This plate closes the lower end of a wafer lifter's air cylinder at 5 bar and carries what is attached there. The datum is the centre of its underside.

- Above: the 23.9 mm barrel, its end at z 15, and inside its bore an 18 x 1.5 mm rubber ring standing 0.5 mm above that level; a 5.9 mm air pipe at x 16, also ending at z 15; three 8 mm spacers with 6 mm pilots, 2.5 mm long, at radius 21.5 and 45, 135 and 225 degrees, standing at z 21 and held by M4 cap screws from below.
- Below: two port caps at x 0 and 16, with 7 mm spigots 3 mm long, 7 x 1.5 O-rings and M2.5 screws at (±5, ±10.5) and (16, ±8).
- At x -16: an M5 stop screw, loaded with 147 N at rest and about 240 N at a landing.
- Sides: a switch rail on the plane y -16, from x 7.5 to 23, with an M2.5 screw at x 13.5, z 17; a 52 mm sheet cover with M2 screws at z 7.5, at -14 and 257 degrees.

300 a year.

Most of the plate is round about one axis, so it is turned from 6061 bar: outside 51.88 mm to seat the cover, a 24 mm barrel socket 6 mm deep, an 18 mm recess for the rubber ring, and a 7 mm air passage. Milling adds the rest from both faces and from the side: the rail's seat and its screw hole along y, and the cover's two screw holes at -14 and 257 degrees.

The 21 mm thickness holds the pipe's socket above and the side cap's spigot bore below, joined by a 2.5 mm hole. Recesses 1.15 mm deep squeeze the caps' 1.5 mm O-rings by 23%.

The M4 heads sink into notches 5 mm deep that run out through the rim, so a cutter enters from the side. On top, 6 mm bores centre the spacers. The stop screw has 12 mm of thread, more than twice its diameter, and a clearance hole above. One corner is milled away to y -16 as the rail's seat.

The part in build123d (millimetres):

```python
"""End plate."""

import math
from build123d import *

PITCH = {2: 0.4, 2.5: 0.45, 3: 0.5, 4: 0.7, 5: 0.8, 6: 1}
CLEAR = {2: 2.4, 2.5: 2.9, 3: 3.4, 4: 4.5, 5: 5.5}
LEAD = 0.3  # lead-in at bores and at the rim's lower edge


def polar(radius, angle):
    return radius * math.cos(math.radians(angle)), radius * math.sin(math.radians(angle))


COVER_D = 52
COVER_SCREW_ANGLES = (-14, 257)
COVER_SCREW_LOW = -239.5
COVER_SCREW_TAP = 4.5
SEAT_D = COVER_D - 0.12
END_Z, END_T = -247, 21
PORT_X, STOP_X = 16, -16
TIE_R, TIE_ANGLES, TIE_NOTCH_W, TIE_NOTCH_H = 21.5, (45, 135, 225), 8, 5
TIES = [polar(TIE_R, a) for a in TIE_ANGLES]
RAIL_SEAT, RAIL_WALL = -16, 7
CAP_SPIGOT_D = 7
CAP_SPIGOT_L = 3
CAP_SEAL_D = 11
CAP_SEAL_H = 1.15
CAP_SCREW_TAP = 5.5
CAP_SOCKET = CAP_SPIGOT_L + 1
HEAD_CAP_SCREWS = [(x, y) for x in (-5, 5) for y in (-10.5, 10.5)]
PIPE_CAP_SCREWS = [(0, -8), (0, 8)]
CAP_SCREWS = HEAD_CAP_SCREWS + [(PORT_X + x, y) for x, y in PIPE_CAP_SCREWS]
STOP_TAP = 12
BARREL_D = 24
SOCKET_H = 6
PIPE_D, AIR_D = 6, 2.5
BUMPER_D = 18
BUMPER_SINK = 1
END_PLATE = [(CAP_SEAL_D, 0), (SEAT_D, 0, LEAD), (SEAT_D, END_T, 0.5), (BARREL_D, END_T, LEAD), (BARREL_D, END_T - SOCKET_H),
             (BUMPER_D, END_T - SOCKET_H), (BUMPER_D, END_T - SOCKET_H - BUMPER_SINK), (CAP_SPIGOT_D, END_T - SOCKET_H - BUMPER_SINK),
             (CAP_SPIGOT_D, CAP_SEAL_H), (CAP_SEAL_D, CAP_SEAL_H)]
PILOT_D = 6
PILOT_SEAT = 3
RAIL_SCREW_LOW = (13.5, -230)
RAIL_SCREW_TAP = 5.8
UP = (Align.CENTER, Align.CENTER, Align.MIN)
FLIP = Rot(180, 0, 0)


def chamfered(profile):
    """The profile as (radius, z) points, with its chamfers cut."""
    corners = [Vector(p[0] / 2, p[1]) for p in profile]
    points = []
    for k, (corner, p) in enumerate(zip(corners, profile)):
        size = p[2] if len(p) > 2 else 0
        sides = (corners[k - 1], corners[(k + 1) % len(corners)])
        points += [corner + (side - corner).normalized() * size for side in sides] if size else [corner]
    points = [(round(p.X, 4), round(p.Y, 4)) for p in points]
    return [p for k, p in enumerate(points) if p != points[k - 1]]


def half_section(profile):
    with BuildSketch(Plane.XZ) as section:
        with BuildLine():
            Polyline(*chamfered(profile), close=True)
        make_face()
    return section.sketch


def turned(profile):
    with BuildPart() as piece:
        revolve(half_section(profile), Axis.Z)
    return piece.part


def point_of(d):
    """Length of a 118 degree drill's point."""
    return d / 2 / math.tan(math.radians(59))


def tapped(m, depth):
    """A blind thread down from z = 0; the drill goes three pitches further."""
    core, floor = m - PITCH[m], depth + 3 * PITCH[m]
    return turned([(0, 0), (m, 0), (m, -depth), (core, -depth), (core, -floor), (0, -floor - point_of(core))])


def seat(d, depth):
    """A flat-bottomed bore down from z = 0, with a lead-in."""
    return turned([(0, 0), (d + 2 * LEAD, 0), (d, -LEAD), (d, -depth), (0, -depth)])


def on_face(points, z, under=False):
    """Places on the face at z, which looks down if under."""
    return [Pos(x, y, z) * (FLIP if under else Pos()) for x, y in points]


def radial(angle, radius, z):
    """A place on a cylinder, with z pointing outward."""
    return Rot(0, 0, angle) * Pos(radius, 0, z) * Rot(0, 90, 0)


def on_rail(x, z, y=RAIL_SEAT):
    """A place on the rail's seat, with z pointing outward."""
    return Pos(x, y, z) * Rot(90, 0, 0)


def rim_notches(radius, angles, width, z):
    """Round-ended notches that run out through a rim."""
    with BuildSketch(Plane.XY.offset(z)) as notches:
        for angle in angles:
            SlotCenterPoint(polar(radius + width, angle), polar(radius, angle), width)
    return notches.sketch


with BuildPart() as plate:
    revolve(half_section(END_PLATE), Axis.Z)
    with Locations((RAIL_WALL, RAIL_SEAT, 0)):
        Box(COVER_D, COVER_D, END_T, align=(Align.MIN, Align.MAX, Align.MIN), mode=Mode.SUBTRACT)
    extrude(rim_notches(TIE_R, TIE_ANGLES, TIE_NOTCH_W, 0), TIE_NOTCH_H, mode=Mode.SUBTRACT)
    with Locations(*on_face(TIES, END_T)):
        Hole(CLEAR[4] / 2)
        add(seat(PILOT_D, PILOT_SEAT), mode=Mode.SUBTRACT)
    with Locations((STOP_X, 0, STOP_TAP)):
        Hole(5 / 2)
        Cylinder(CLEAR[5] / 2, END_T, align=UP, mode=Mode.SUBTRACT)
    with Locations((PORT_X, 0, 0)):  # the side port
        Hole(AIR_D / 2)
        Cylinder(CAP_SEAL_D / 2, CAP_SEAL_H, align=UP, mode=Mode.SUBTRACT)
        Cylinder(CAP_SPIGOT_D / 2, CAP_SOCKET, align=UP, mode=Mode.SUBTRACT)
    with Locations((PORT_X, 0, END_T)):
        add(seat(PIPE_D, SOCKET_H), mode=Mode.SUBTRACT)
    with Locations(*on_face(CAP_SCREWS, 0, under=True)):
        add(tapped(2.5, CAP_SCREW_TAP), mode=Mode.SUBTRACT)
    with Locations(on_rail(RAIL_SCREW_LOW[0], RAIL_SCREW_LOW[1] - END_Z)):
        add(tapped(2.5, RAIL_SCREW_TAP), mode=Mode.SUBTRACT)
    with Locations(*[radial(a, COVER_D / 2, COVER_SCREW_LOW - END_Z) for a in COVER_SCREW_ANGLES]):
        add(tapped(2, COVER_SCREW_TAP), mode=Mode.SUBTRACT)

result = plate.part
```
